- Guides four motor leads, 4 and 5 mm thick, through a robot's forearm joint. They twist by ±210° inside it, all day.
- Datum: the joint face between an aluminium forearm and a reducer.
- Forearm side: a recess 50 mm across and 3 deep, then a 44 mm passage. A split grommet for a 16 mm bore must sit 50 mm from the face.
- Reducer side: a hollow shaft of 21 mm bore, from 4 to 88 mm behind the face. It spins at up to 6,000 rpm, and the leads must never touch it.
- The sleeve turns with the forearm and must not work loose between 5 and 40 °C.
- Plugs of 8 × 10 mm pass through first.
- 200 a year.

Leads that twist all day wear on metal edges, so the sleeve is of acetal, which is slippery and turns cleanly from rod. At 200 a year a mould would not pay.

The spinning shaft leaves 21 mm. A tube of 20 mm outside and 16 inside clears it by 0.5 mm all round and keeps a 2 mm wall. It runs 94 mm behind the face, 6 mm past the shaft's end, so the leads are covered all the way. On the forearm side it reaches 50 mm, where its bore takes the grommet.

A flange 3 mm thick fills the recess, and the reducer's face holds it in. Its rim is 50.15 mm, a press fit of 0.15. Acetal shrinks more than aluminium in the cold: from 20 to 5 °C the fit loses about 50 × 15 × 0.000087 = 0.07 mm, so a new sleeve still grips. It does not stay so: at 40 °C the fit tightens to 0.24 mm, and over months acetal creeps and keeps about half of that, 0.12 mm. Cooling to 5 °C then takes 50 × 35 × 0.000087 = 0.15 mm, and the rim is loose by 0.03 mm. The reducer's face still keeps the sleeve in, but with the rim alone to hold it, it could turn in its recess. So the flange's face toward the reducer has a groove 42 mm across inside, 2.4 wide and 1.35 deep, for an O-ring of 1.78 mm cord, which presses the flange on the recess's floor, warm or cold. The reducer's face squeezes the cord by 0.43 mm, which takes about 1.5 N for each of its 138 mm, or 200 N. With half of that left, and a friction of only 0.1 on either side, it still takes 100 × 0.2 × 22 = 440 N mm to turn the sleeve; four thin leads twist it with some tens. The mouths are chamfered for the leads.

The part in FreeCAD (millimetres):

```python
"""Roll sleeve. Z is its axis: z = 0 is the recess's floor, the joint face is z = 3, and +Z points into the reducer."""

import FreeCAD as App
import Part
from FreeCAD import Vector

ACETAL_PRESS = 0.15  # of acetal in aluminium, from which it shrinks away in the cold
FACE_GROOVE = (2.381, 1.35)

LEAD_BORE = 16
ROLL_SLEEVE_D, ROLL_SLEEVE_FLANGE, ROLL_SLEEVE_L, ROLL_SLEEVE_NOSE = 20, (50, 3), 97, 47


def broken(points):
    """An outline (r, z); a third number is the chamfer on that corner."""
    out = []
    for before, (r, z, *edge), after in zip(points[-1:] + points[:-1], points, points[1:] + points[:1]):
        here = Vector(r, 0, z)
        if edge:
            for p in (before, after):
                along = Vector(p[0], 0, p[1]) - here
                out.append(here + along * (edge[0] / along.Length))
        else:
            out.append(here)
    return out


def spun(points):
    """The outline (r, z), revolved about Z."""
    corners = broken(points)
    face = Part.Face(Part.makePolygon(corners + corners[:1]))
    return face.revolve(Vector(0, 0, 0), Vector(0, 0, 1), 360)


def groove(z, d):
    """For an O-ring of that bore, in a face."""
    r, (wide, deep) = d / 2, FACE_GROOVE
    return spun([(r, z - deep), (r + wide, z - deep), (r + wide, z + 1), (r, z + 1)])


def sleeve_outline(d, bore, flange, length, nose, fit):
    """The flange fills its recess, and the reducer nips it."""
    r, b, face = d / 2, bore / 2, flange[1]
    rim = (flange[0] - fit) / 2
    return [
        (b, -nose, 0.5), (r, -nose, 0.8), (r, 0),
        (rim, 0, 0.3), (rim, face, 0.3), (r, face),
        (r, length, 0.8), (b, length, 0.8),
    ]


ROLL_SLEEVE = sleeve_outline(ROLL_SLEEVE_D, LEAD_BORE, ROLL_SLEEVE_FLANGE, ROLL_SLEEVE_L, nose=ROLL_SLEEVE_NOSE, fit=-ACETAL_PRESS)
ROLL_SLEEVE_GROOVE = groove(ROLL_SLEEVE_FLANGE[1], 42)  # its O-ring holds the flange on the recess's floor when the rim has crept loose

result = spun(ROLL_SLEEVE).cut(ROLL_SLEEVE_GROOVE)
Part.show(result)
```
